A thumb pad at the top of a pipette's handle has to push an ejector sleeve at the bottom. This link joins them, off the axis, through the handle's floor. Heights count from its lower end, at rest.

1. The floor lies between 6 and 8 mm, with a 2.2 mm hole. It stops the link's return.
2. The pad's underside is at 38 mm; its blind hole, 1.9 mm across, ends at 48 mm.
3. A return spring of 2.4 mm inside diameter stands on the floor and pushes up under the pad with 3.5 to 5.4 N.
4. The sleeve's fork is 2.2 mm thick, lies between 1.65 and 3.85 mm, and has a 1.3 mm gap. It twists on and off by hand; the link's end stands on the plastic under the fork.
5. Stroke 5.5 mm; thumb load 30 N.
6. Steam at 121 °C; ethanol.
7. Yearly number: 20,000.

The sleeve's gap decides the weakest section. A neck of 1.2 mm passes through it with 0.05 mm each side and carries 30 N at 30/1.13 = 27 MPa. That is easy for 303 stainless, which also turns well and stands steam.

The link is a 2 mm rod, 48 mm long. The neck runs from 1.5 to 4 mm, so the 2.2 mm fork has 0.15 mm of play above and below. The head left under it keeps the sleeve from dropping off. The end face, 1.6 mm across inside its chamfer, presses on the plastic with 15 MPa.

Two grooves with a 1.5 mm root take standard clips. The lower clip meets the underside of the floor and ends the return. The upper one lies under the pad and gives the spring its seat. The top 10 mm stays at 2 mm for a press fit in the 1.9 mm hole.

The model, in OpenSCAD:

```openscad
// Ejector link.

$fn = 96;

TIP_SEAT = 7;
TIP_L = 50;
CONE_Z = TIP_L - TIP_SEAT;  // the cone's end, from which the pipette's heights count
HANDLE_Z = CONE_Z + 112;
FLOOR_Z = 16;
LINK_CLIP = [1.5, 4, 0.4];
PAD_Z = CONE_Z + 160;
LINK_D = 2;
LINK_Z = CONE_Z + 122;
LINK_L = 48;
LINK_CHAMFER = 0.2;
LINK_GROOVE_W = 0.5;
LINK_HEAD = 1.5;
LINK_NECK_L = 2.5;
LINK_NECK_D = 1.2;
LINK_GROOVES = [HANDLE_Z + FLOOR_Z - LINK_GROOVE_W - LINK_Z + 0.1, PAD_Z - LINK_GROOVE_W - LINK_Z];

// The solid of an outline of [radius, z] about the axis.
module revolved(outline) {
    rotate_extrude() polygon(outline);
}

// The ring that a groove from z up takes away.
module groove(z, width, root) {
    revolved([[root / 2, z], [10, z], [10, z + width], [root / 2, z + width]]);
}

module link() {
    r = LINK_D / 2;
    c = LINK_CHAMFER;
    difference() {
        revolved([[0, 0], [r - c, 0], [r, c], [r, LINK_L - c], [r - c, LINK_L], [0, LINK_L]]);
        for (z = LINK_GROOVES)
            groove(z, LINK_GROOVE_W, LINK_CLIP[0]);
        groove(LINK_HEAD, LINK_NECK_L, LINK_NECK_D);
    }
}

link();
```
